- Carries the gripper of a two-axis picking robot. Datum: the centre between its four main pivots; x across, y front to back, z up.
- Main rods: balls 12 mm wide, centred at x ±17, y ±60, z 0. Each takes an 8 x 25 shoulder screw with an 11 mm M6 tip, over a 1.6 mm washer, and a flange nut.
- Levelling rods: balls 12 mm wide in 22 mm eyes, at x ±69, y 0, z −23, coming from above and outside. Each pin, the same screw with the same nut, runs in two 11 mm bushes, 8.5 mm long, which it clamps against the ball: one is pressed in and has a 1.25 mm collar against the ball, the other slides.
- Gripper plate below, of any length: four M6 on 100 x 30, with 9 mm centring sleeves at two opposite corners. It must clear the rods.
- Load 3 kg at up to 20 m/s² across or upward; up to 280 N along a levelling rod.
- Mass here costs speed. 120 a year.

Gripper, main rods and levelling rods all meet here, and every gram is accelerated. So it is a hollowed bridge, milled from a 6061-T6 block and anodised.

The eyes of the levelling rods reach down to z −34. The gripper pads stand at −36, so a plate of any length passes 2 mm under them. The ears are forks with 14.5 mm slots, open outward for the rods, and 6.75 mm cheeks for the bushes.

The main pivots are 8 mm reamed holes in bosses that end at y ±54, where the balls bear. Behind them, slots 12 mm wide give the nuts room.

Between the pivots the deck is 21 mm thick. An arch at front and back and a pocket underneath take out metal that carries little. A 48 mm opening with four M5 holes goes through the middle. Ears and front pivots are reamed in one set-up, because their spacing decides whether the gripper hangs level.

CAD program (CadQuery, mm):

```python
"""Platform. Origin in the middle between the four main pivots."""

import math
import cadquery as cq

EAR = (52, -23)  # from a main pivot to the ear on its side: outward, up
PIVOT_X = 17  # platform pivots from the middle
PAIR_Y = 60  # main rods before and behind the middle
PITCH = {3: 0.5, 4: 0.7, 5: 0.8, 6: 1, 8: 1.25, 12: 1.75}
LEAD = 0.5  # lead-in chamfer
PIVOT_D = 8
PIVOT_LEAD = 0.3
BUSH_D = 11
CRANK_T = 28  # across the two cheeks of an ear
BALL_W = 12
SLOT_W = 14.5  # of a fork
DECK_TOP, DECK_UNDER, FOOT_Z, RIB_Z = 12, -9, -31, -28
RIB_Y = 24  # beyond this the underside stands back from the feet
DECK_X, DECK_Y = 30, 49  # the flat top and the flat front
TIP_X, TIP_Y, TIP_Z = 83, 16, -16
OPENING_D, TOOL_PCD = 48, 66
CROSS_SLOT = (68, 29, 41)  # long, from, to
ARCH_W, ARCH_R = 106, 30
UNDER_POCKET = (80, 54, 6)
EAR_X, EAR_SLOT_X, EAR_NOTCH_R = PIVOT_X + EAR[0], 46, 9.5
PADS, PAD_Z = (118, 44), -36  # the gripper's face, 2 under the eyes of the levelling rods
FOOT_HOLES, FOOT_THREAD = [(i * 50, j * 15) for i in (-1, 1) for j in (-1, 1)], 14  # M6 for the gripper
FOOT_SEATS, FOOT_SEAT = FOOT_HOLES[::3], (9, 2)  # H7, for the gripper's two centring sleeves
PIVOT_BOSS_D = 14


def polar(radius, angles):
    return [(radius * math.cos(math.radians(a)), radius * math.sin(math.radians(a))) for a in angles]


def seat(part, face, spots, diameter, depth, lead_in=LEAD):
    """A bore with a lead-in."""
    return part.copyWorkplane(face).pushPoints(spots).cskHole(diameter, diameter + 2 * lead_in, 90, depth)


def tapped(part, face, spots, size, depth):
    """A blind thread, with three pitches of core hole under it."""
    part = part.copyWorkplane(face).pushPoints(spots).hole(size, depth)
    core = round(size - PITCH[size], 1)
    return part.copyWorkplane(face).pushPoints(spots).hole(core, depth + 3 * PITCH[size])


def side_face(way, y, z=0):
    """A workplane that looks forward or back, with x along the platform."""
    return cq.Workplane(cq.Plane(origin=(0, way * y, z), xDir=(1, 0, 0), normal=(0, way, 0)))


TOOL_BOLTS = polar(TOOL_PCD / 2, (45, 135, 225, 315))
STUB_END = PAIR_Y - BALL_W / 2
PLATFORM_PLAN = [(DECK_X, DECK_Y), (-DECK_X, DECK_Y), (-TIP_X, TIP_Y), (-TIP_X, -TIP_Y), (-DECK_X, -DECK_Y), (DECK_X, -DECK_Y), (TIP_X, -TIP_Y), (TIP_X, TIP_Y)]
PLATFORM_FRONT = [(DECK_X, DECK_TOP), (-DECK_X, DECK_TOP), (-TIP_X, TIP_Z), (-TIP_X, FOOT_Z), (TIP_X, FOOT_Z), (TIP_X, TIP_Z)]
SLOPE = math.degrees(math.atan2(DECK_TOP - TIP_Z, TIP_X - DECK_X))


def platform_arch():
    return (
        cq.Workplane("XZ", origin=(0, -near, DECK_UNDER - ARCH_W / 2))
        .rect(ARCH_W, ARCH_W)
        .extrude(DECK_Y)
        .edges("|Y")
        .fillet(ARCH_R)
    )


def ear_notches():
    """Room for the heads and nuts of the ear pins, open downward and outward."""
    return (
        cq.Workplane("XZ", origin=(0, -CRANK_T / 2, 0))
        .polyline([(EAR_X + x, EAR[1] + z) for x, z in ((0, 0), *polar(40, (-90, -SLOPE)))])
        .close()
        .offset2D(EAR_NOTCH_R)
        .extrude(DECK_Y)
        .mirror("YZ", union=True)
    )


long, near, far = CROSS_SLOT
platform = (
    cq.Workplane("XY", origin=(0, 0, FOOT_Z))
    .polyline(PLATFORM_PLAN)
    .close()
    .extrude(DECK_TOP - FOOT_Z)
    .intersect(cq.Workplane("XZ").polyline(PLATFORM_FRONT).close().extrude(DECK_Y, both=True))
)
for tool in (platform_arch(), ear_notches()):
    platform = platform.cut(tool).cut(tool.mirror("XZ"))

pads = cq.Workplane("XY", origin=(0, 0, PAD_Z)).rect(*PADS).extrude(FOOT_Z - PAD_Z)
under_pocket = (
    cq.Workplane("XY", origin=(0, 0, DECK_UNDER))
    .rect(*UNDER_POCKET[:2])
    .extrude(FOOT_Z)
    .edges("|Z")
    .fillet(UNDER_POCKET[2])
)
rib_relief = (
    cq.Workplane("XY", origin=(0, 0, RIB_Z))
    .pushPoints([(0, way * (RIB_Y + DECK_Y / 2)) for way in (-1, 1)])
    .rect(ARCH_W - 2, DECK_Y)
    .extrude(FOOT_Z)
    .edges("|Z")
    .fillet(UNDER_POCKET[2])
)
cross_slots = (
    cq.Workplane("XY")
    .pushPoints([(0, way * (near + far) / 2) for way in (-1, 1)])
    .slot2D(long, far - near)
    .extrude(-PAD_Z, both=True)
)
ear_slots = (
    cq.Workplane("XY")
    .pushPoints([(way * (EAR_SLOT_X + TIP_X / 2), 0) for way in (-1, 1)])
    .slot2D(TIP_X, SLOT_W)
    .extrude(-PAD_Z, both=True)
)
platform = platform.union(pads).cut(under_pocket).cut(rib_relief).cut(cross_slots).cut(ear_slots)

deck = cq.Workplane("XY", origin=(0, 0, DECK_TOP))
platform = seat(platform, deck, [(0, 0)], OPENING_D, DECK_TOP - DECK_UNDER)
platform = platform.copyWorkplane(deck).pushPoints(TOOL_BOLTS).hole(5, DECK_TOP - DECK_UNDER)  # M5

foot = cq.Workplane("YX", origin=(0, 0, PAD_Z))  # looks down, local x along y
platform = tapped(platform, foot, [(y, x) for x, y in FOOT_HOLES], 6, FOOT_THREAD)
platform = seat(platform, foot, [(y, x) for x, y in FOOT_SEATS], *FOOT_SEAT, PIVOT_LEAD)

pivots = [(-PIVOT_X, 0), (PIVOT_X, 0)]
ears = [(-EAR_X, 0), (EAR_X, 0)]
for way in (-1, 1):
    stub = side_face(way, STUB_END)
    bosses = side_face(way, STUB_END).pushPoints(pivots).circle(PIVOT_BOSS_D / 2).extrude(DECK_Y - STUB_END)
    platform = seat(platform.union(bosses), stub, pivots, PIVOT_D, STUB_END - far, PIVOT_LEAD)
    platform = seat(platform, side_face(way, CRANK_T / 2, EAR[1]), ears, BUSH_D, CRANK_T / 2)

result = platform
```
